- The outer body of a robot mower: it covers the wheels and moves when it hits something.
- Datum: the ground under the rear axle; x forward. The mower may be 650 x 420 x 250 mm.
- It sits on four rubber posts, through sockets 3 mm thick. Their undersides are 158 mm up at x = 304, 103 mm to each side, and 170 mm up at x = -71, 107 mm to each side. Each socket has screws 20 mm fore and aft.
- It moves 7 mm fore and aft. A fixed lid and button rise through it, from x = -22 to 297, up to 83 mm to each side.
- The drive wheels are 200 mm across and lie 140 to 179 mm from the centre line.
- A dock's arm enters from behind, 172 to 197 mm up. It is 150 mm wide, and 66 mm at its tip at x = -76. Its two contact wires hang lower, to 158 mm up, 24 mm to each side.
- Two magnet holders hang at x = -153, from screws 27 and 59 mm to each side, 94 mm up.
- Blows of 1 J; sun and rain. 30,000 a year.

It stands in the sun and takes every knock, so it is moulded in ASA, with a 3.5 mm wall. A piece 574 mm long is filled from hot-runner gates at nose and tail. The two flows meet on the flanks, away from both bumpers. The tail's flow also parts round the dock's opening and joins again in the middle of the bridge behind the button. That seam is a weak line too, so the 1 J blow must be tried there.

Width follows from the wheels: the side walls stand about 188 mm out, and the fenders rise to about 220 mm over them. The arches leave 7 mm above the tyres.

One opening surrounds lid and button with enough gap for the 7 mm of movement. A second, at the rear, lets the dock's arm in over a sill 142 mm up. The edges of both lean, so the mould's core forms them without slides.

Bosses underneath end where sockets and magnet holders seat. Eight ribs back the rear bumper, and others brace the front sockets. Inside the fenders, where the skin folds most, corners have a 1.5 mm radius. The nose's shoulder and the rear bumper's crease have a cove of 3 mm radius inside, because the skin turns by nearly 60° there and takes the blows, and a sharp corner would start a crack. The cove meets the walls at 15°, and the toolmaker must polish those two faint edges off the core. At each end, for the last 20 mm or less, the fold runs into a corner where several panels meet, and is still drawn sharp. There the toolmaker must round the core's edge to match.

At the nose the edge is 140 mm up, so it does not feel lower obstacles.

CAD program (CadQuery, mm):

```python
"""Shell."""

import math
import cadquery as cq

RIB_DRAFT = 0.6
WALL, THIN = 3.0, 2.5
COVE = 1.5
BOSS_D = 8.0
PILOT_D = 2.8
SIDE_Y, SIDE_LEAN = 190.5, 0.032  # the fenders' side wall: its y at the ground, and its lean


def on_side(*places):
    return [(x, SIDE_Y - SIDE_LEAN * z, z) for x, z in places]


HEM = [(406, 0, 140), (404, 35, 139), (395, 75, 137), (375, 106, 133), (331, 132, 125), (261, 157, 114), (195, 175, 106), *on_side((137, 100))]
SHOULDER = [(404, 0, 165), (402, 35, 165), (393, 74, 165), (373, 104, 164), (329, 130, 162), (258, 155, 158), (186, 174, 154), *on_side((117, 150))]
BAND_OUT = [(353, 0, 190), (352, 26, 190), (346, 54, 190), (330, 80, 192), (292, 100, 195), (230, 119, 198), (160, 132, 201), (89, 138, 202), (30, 126, 211), (-28, 112, 212), (-74, 101, 201), (-106, 96, 175), (-126, 95, 144)]
BAND_IN = [(325, 0, 192), (324, 21, 192), (320, 42, 193), (308, 61, 195), (279, 76, 199), (226, 91, 204), (158, 102, 208), (86, 103, 212), (28, 94, 216), (-26, 82, 215), (-74, 72, 207)]
OPENING = [(306, 0, 182), (305, 17, 182), (301, 34, 183), (291, 50, 184), (267, 67, 188), (218, 82, 192), (155, 91, 195), (90, 89, 199), (46, 80, 204), (14, 66, 209), (-10, 48, 215), (-24, 25, 220), (-29, 0, 222)]
BRIDGE = [BAND_IN[-1], (-90, 39, 214), (-96, 0, 217)]
DOCK_PORT = [BAND_IN[-1], (-104, 81, 177), (-125, 88, 143)]
RIDGE = [BAND_OUT[7], (42, 135, 218), (-8, 127, 224), (-60, 118, 216), (-103, 113, 187), (-127, 112, 146)]
FENDER = [SHOULDER[-1], *on_side((88, 189), (48, 210), (0, 218), (-50, 205), (-91, 175), (-111, 138))]
ARCH = on_side((126, 99), (106, 147), (80, 179), (44, 200), (0, 207), (-44, 195), (-82, 167), (-100, 134), (-106, 110), (-110, 63))
REAR_HEM = [(-145, 171, 63), (-158, 116, 63), (-161, 98, 63), (-162, 89, 63), (-168, 0, 63)]
REAR_CREASE = [(-143, 168, 121), (-156, 115, 121), (-159, 97, 121), (-160, 88, 121), (-166, 0, 121)]
SILL = [DOCK_PORT[-1], (-130, 45, 142), (-131, 0, 142)]
CORNER_FOOT, CORNER_HEAD = on_side((-121, 63), (-118, 110))
SHELL_WALL = 3.5
REAR_RIBS = (10, 80, 108, 136)
FOLD_COVE = 3.0, 0.1  # the cove inside the folds that take the blows: its radius, and how deep its edges lie in the wall
MOUNTS = [(304, 103), (-71, 107)]
MOUNT_RISES = (0, 12)
SOCKET_Z = 158
SOCKET_SCREW_X = 20
HOLDER = (-153, 43, 66)
HOLDER_SCREW_Y = 16
HOLDER_H = 28


def polar(r, degrees, centre=(0, 0)):
    return centre[0] + r * math.cos(math.radians(degrees)), centre[1] + r * math.sin(math.radians(degrees))


def lean(height, draft=RIB_DRAFT):
    return abs(height) * math.tan(math.radians(draft))


def pin(x, y, d, z0, z1):
    """A round boss or hole, d across at z0 and narrowing toward z1."""
    return cq.Solid.makeCone(d / 2, d / 2 - lean(z1 - z0), abs(z1 - z0), cq.Vector(x, y, z0), cq.Vector(0, 0, z1 - z0))


def post(x, y, d, root, tip):
    """A boss that is d across at its tip."""
    return pin(x, y, d + 2 * lean(tip - root), root, tip)


def pilot(x, y, face, depth, d=PILOT_D):
    """A blind hole for a thread-forming screw, from a face; depth is signed."""
    return pin(x, y, d, face, face + depth)


def rib(start, length, t, root, tip, side):
    """A rib along x, t thick at its root and narrowing down to its tip, within a side view (x, z)."""
    x, y = start
    top = cq.Plane(cq.Vector(x + length / 2, y, root), cq.Vector(1, 0, 0), cq.Vector(0, 0, -1))
    web = cq.Workplane(top).rect(length, t).extrude(root - tip, taper=RIB_DRAFT)
    return web.intersect(cq.Workplane("XZ", origin=(0, y, 0)).polyline(side).close().extrude(3, both=True))


def mirrored(shapes):
    return [*shapes, *(s.mirror("XZ") for s in shapes)]


SHELL_LINES = [HEM, SHOULDER, BAND_OUT, BAND_IN, OPENING, BRIDGE, DOCK_PORT, RIDGE, FENDER, ARCH, REAR_HEM, REAR_CREASE, SILL]
SHELL_PANELS = [
    (HEM, SHOULDER), (SHOULDER, BAND_OUT[:8]), (BAND_OUT[:11], BAND_IN), (BAND_IN, OPENING[:11]),  # skirt, shoulder, band, well
    (BRIDGE, OPENING[10:]), (BAND_OUT[10:], DOCK_PORT),  # bridge, side of the dock port
    (FENDER, RIDGE), (RIDGE, BAND_OUT[7:]),  # fender and its inner facet
    (ARCH[:2], [HEM[-1], FENDER[0]]), (ARCH[1:8], FENDER), (ARCH[7:9], [FENDER[-1], CORNER_HEAD]), (ARCH[8:], [CORNER_HEAD, CORNER_FOOT]),  # side wall round the arch
    ([CORNER_FOOT, REAR_HEM[0]], [CORNER_HEAD, REAR_CREASE[0]]), (REAR_HEM, REAR_CREASE),  # bumper
    ([CORNER_HEAD, REAR_CREASE[0]], [FENDER[-1], FENDER[-1]]), (REAR_CREASE[:2], [FENDER[-1], RIDGE[-1]]),  # its chamfer
    (REAR_CREASE[1:3], [RIDGE[-1], BAND_OUT[-1]]), (REAR_CREASE[2:4], [BAND_OUT[-1], SILL[0]]), (REAR_CREASE[3:], SILL)]
SHELL_HEM = [HEM, [HEM[-1], ARCH[0]], ARCH[:2], ARCH[1:8], ARCH[7:9], ARCH[8:], [ARCH[-1], CORNER_FOOT], [CORNER_FOOT, REAR_HEM[0]], REAR_HEM]
SHELL_WINDOWS = [OPENING[:11], OPENING[10:], BRIDGE, DOCK_PORT, SILL]


def line_of(points):
    """The shell line that runs through the first and the last point, if there is one."""
    return next((line for line in SHELL_LINES if points[0] in line and points[-1] in line and points[0] != points[-1]), None)


def line_marks(line):
    """The (point, side) places along a shell line, which runs on to its twin where it ends at the centre plane, and the spline parameter at each."""
    twins = [(p, -1) for p in reversed(line) if p[1]]
    drawn = [*(twins if not line[0][1] else []), *((p, 1) for p in line), *(twins if not line[-1][1] else [])]
    places = [cq.Vector(p[0], side * p[1], p[2]) for p, side in drawn]
    marks = [0.0]
    for a, b in zip(places, places[1:]):
        marks.append(marks[-1] + (b - a).Length ** 0.8)
    return drawn, marks


def crease(points, place=cq.Vector):
    """The stretch of a shell line between its first and last point, square to the centre plane where it ends there; place moves the points."""
    line = line_of(points)
    if not line:
        return cq.Edge.makeLine(place(points[0]), place(points[-1]))
    drawn, marks = line_marks(line)
    places = [(place(p), side) for p, side in drawn]
    spline = cq.Edge.makeSpline([cq.Vector(v.x, side * v.y, v.z) for v, side in places], parameters=marks)
    return spline.trim(marks[drawn.index((points[0], 1))], marks[drawn.index((points[-1], 1))])


def panel(a, b, place=cq.Vector):
    if b[0] == b[-1]:
        return cq.Face.makeFromWires(cq.Wire.makePolygon([place(p) for p in (a[0], a[-1], b[0])], close=True))
    face = cq.Face.makeRuledSurface(crease(a, place), crease(b, place))
    if len(a) > 2 and face.geomType() == "BSPLINE":
        surface = face._geomAdaptor()
        surface.IncreaseDegree(surface.UDegree(), 3)
        for v in (0.25, 0.5, 0.75):
            surface.InsertVKnot(v, 1, 1e-9)
    return face


def shell_inside():
    """For each point of the shell's lines, its twin on the inner face."""
    normals, inward = {}, {}
    for a, b in SHELL_PANELS:
        face = panel(a, b)
        u0, u1, v0, v1 = face._uvBounds()
        normal, middle = face.normalAt((u0 + u1) / 2, (v0 + v1) / 2)
        sense = math.copysign(1, normal.dot(cq.Vector(100, 0, 0) - middle))
        for row, other in ((a, b), (b, a)):
            for k, p in enumerate(row):
                corner = cq.Vector(p)
                facing = cq.Vector(other[round(k * (len(other) - 1) / (len(row) - 1))])
                near = corner + (facing - corner) * 0.05 + (middle - corner) * 0.01
                normals.setdefault(p, []).append(face.normalAt(near).normalized() * sense)
                inward[p] = inward.get(p, cq.Vector()) + ((near if p[1] else facing) - corner).normalized()
    steps = {}
    for p, faces in normals.items():
        step = cq.Vector()
        for _ in range(12):
            step = step + sum((n * (SHELL_WALL - n.dot(step)) for n in faces), cq.Vector()) * (1 / len(faces))
        steps[p] = step
    for edge in SHELL_WINDOWS:  # the windows' edges lean back, so that the core forms them
        line, (drawn, marks) = crease(edge), line_marks(line_of(edge))
        for p in edge:
            way = line.tangentAt(marks[drawn.index((p, 1))], mode="parameter")
            back = (inward[p] - way * way.dot(inward[p])).normalized()
            while (rim := way.cross(steps[p]).normalized()).z * math.copysign(1, rim.dot(back)) < 0.06:
                steps[p] = steps[p] + back * 0.1
    return {p: cq.Vector(p) + cq.Vector(s.x, s.y if p[1] else 0, s.z) for p, s in steps.items()}


INSIDE = shell_inside()


def shell_skins():
    """The outer panels, the inner panels and the edges between them, for the left half."""
    rims = [cq.Face.makeRuledSurface(crease(edge), crease(edge, INSIDE.get)) for edge in SHELL_HEM + SHELL_WINDOWS]
    return [panel(a, b) for a, b in SHELL_PANELS], [panel(a, b, INSIDE.get) for a, b in SHELL_PANELS], rims


def sewn(half):
    """The solid that these faces and their mirror images enclose."""
    faces = mirrored(half)
    quilts = (cq.Shell.makeShell(faces[k:] + faces[:k]) for k in range(len(faces)))
    solids = (cq.Solid.makeSolid(cq.Shell.makeShell(quilt.Faces())) for quilt in quilts)
    return next(solid for solid in solids if solid.Volume() > 0)  # the face that comes first can turn the solid inside out


SOCKET_SCREWS = [(x + dx, y, rise) for (x, y), rise in zip(MOUNTS, MOUNT_RISES) for dx in (-SOCKET_SCREW_X, SOCKET_SCREW_X)]
HOLDER_SCREWS = [(HOLDER[0], HOLDER[1] + dy) for dy in (-HOLDER_SCREW_Y, HOLDER_SCREW_Y)]


def shell_fittings(ceiling):
    """The bosses and ribs under the shell, each ending half way through its wall."""
    skin = cq.Compound.makeCompound(ceiling)

    def roof(x, y):
        face = skin.facesIntersectedByLine((x, y, 0), (0, 0, 1))[-1]
        plumb = cq.Edge.makeLine(cq.Vector(x, y, 0), cq.Vector(x, y, 300)).split(face)
        point = cq.Vector(x, y, max(v.Z for v in plumb.Vertices() if v.Z < 299))
        normal = face.normalAt(point).normalized()
        return point, normal * math.copysign(1, normal.z)

    def rear_wall(line, y):
        return min(crease(line).positions([k / 200 for k in range(201)]), key=lambda p: abs(p.y - y))

    def below(body, point, normal):
        """The part of a body that lies under the middle of the wall."""
        middle = cq.Plane(point + normal * (SHELL_WALL / 2), cq.Vector(0, 1, 0).cross(normal), normal)
        return body.cut(cq.Workplane(middle).rect(200, 200).extrude(100))

    fittings = []
    for x, y, tip in [*((x, y, SOCKET_Z + rise + WALL) for x, y, rise in SOCKET_SCREWS), *((x, y, HOLDER[2] + HOLDER_H) for x, y in HOLDER_SCREWS)]:
        point, normal = roof(x, y)
        boss = cq.Workplane(obj=post(x, y, BOSS_D - 1, point.z + 12, tip)).cut(cq.Workplane(obj=pilot(x, y, tip, min(point.z - tip - 1, 30))))
        fittings.append(below(boss, point, normal).val())
    (x, y), foot = MOUNTS[0], SOCKET_Z + WALL + 2
    for start, length, heading in (((x + SOCKET_SCREW_X + 2.5, y), 36, 0), ((x, y + 10), 20, 90)):  # ribs at the front sockets
        head = [(length * k / 3, roof(*polar(length * k / 3, heading, start))[0].z + SHELL_WALL / 2) for k in (3, 2, 1, 0)]
        web = rib((0, 0), length, 2, foot + 30, foot, [(0, foot), (length, foot), *head])
        fittings.append(web.rotate((0, 0, 0), (0, 0, 1), heading).translate((*start, 0)).val())
    for y in REAR_RIBS:
        foot, head = rear_wall(REAR_HEM, y), rear_wall(REAR_CREASE, y)
        point, normal = roof(head.x + 9, y)
        side = [(foot.x + SHELL_WALL / 2, foot.z + 4), (foot.x + 8, foot.z + 4), (head.x + 14, head.z + 12), (head.x + SHELL_WALL / 2 + 0.4, head.z + 12)]
        web = rib((foot.x - 2, y), 27, THIN, head.z + 12, foot.z, side)
        fittings.append(below(web, point, normal).val())
    return mirrored(fittings)


def fold_cove(line, start, middle, skin):
    """A cove inside a fold, from a start on its left half, over the middle, to the start's twin on the right."""
    (r, sink), fold, left = FOLD_COVE, crease(line, INSIDE.get), []
    for k in range(16):
        corner = fold.positionAt(start + (middle - start) * k / 15.5)
        spot = cq.Vertex.makeVertex(*corner.toTuple())
        normals = [face.normalAt(corner).normalized() for face in skin if face.distance(spot) < 0.01][:2]
        a, b = (n * math.copysign(1, n.dot(cq.Vector(100, 0, 0) - corner)) for n in normals)
        centre, way = corner + (a + b) * ((r - sink) / (1 + a.dot(b))), (a + b).normalized()
        left.append((centre - a * r, centre - way * r, centre - b * r, corner - way * (SHELL_WALL / 2)))
    right = [[cq.Vector(p.x, -p.y, p.z) for p in section] for section in reversed(left)]
    return cq.Solid.makeLoft([
        cq.Wire.assembleEdges([cq.Edge.makeThreePointArc(a, mid, b), cq.Edge.makeLine(b, back), cq.Edge.makeLine(back, a)])
        for a, mid, b, back in [*left, *right]])


outer, inner, rims = shell_skins()
folds = [cq.Vertex.makeVertex(p.x, side * p.y, p.z) for p in (INSIDE[line[3]] for line in (FENDER, RIDGE)) for side in (1, -1)]

shell = cq.Workplane(obj=sewn(outer + inner + rims)).clean()
shell = shell.edges().filter(lambda edge: min(edge.distance(fold) for fold in folds) < 0.1).fillet(COVE)  # inside the fenders, where the skin folds most
coves = [fold_cove(SHOULDER, 0.95, 0, inner), fold_cove(REAR_CREASE, 0.05, 1, inner)]  # along the nose's shoulder and the rear bumper's crease, which take the blows
shell = shell.union(cq.Workplane().newObject(coves))
shell = shell.union(cq.Workplane().newObject(shell_fittings(inner)))

result = shell
```
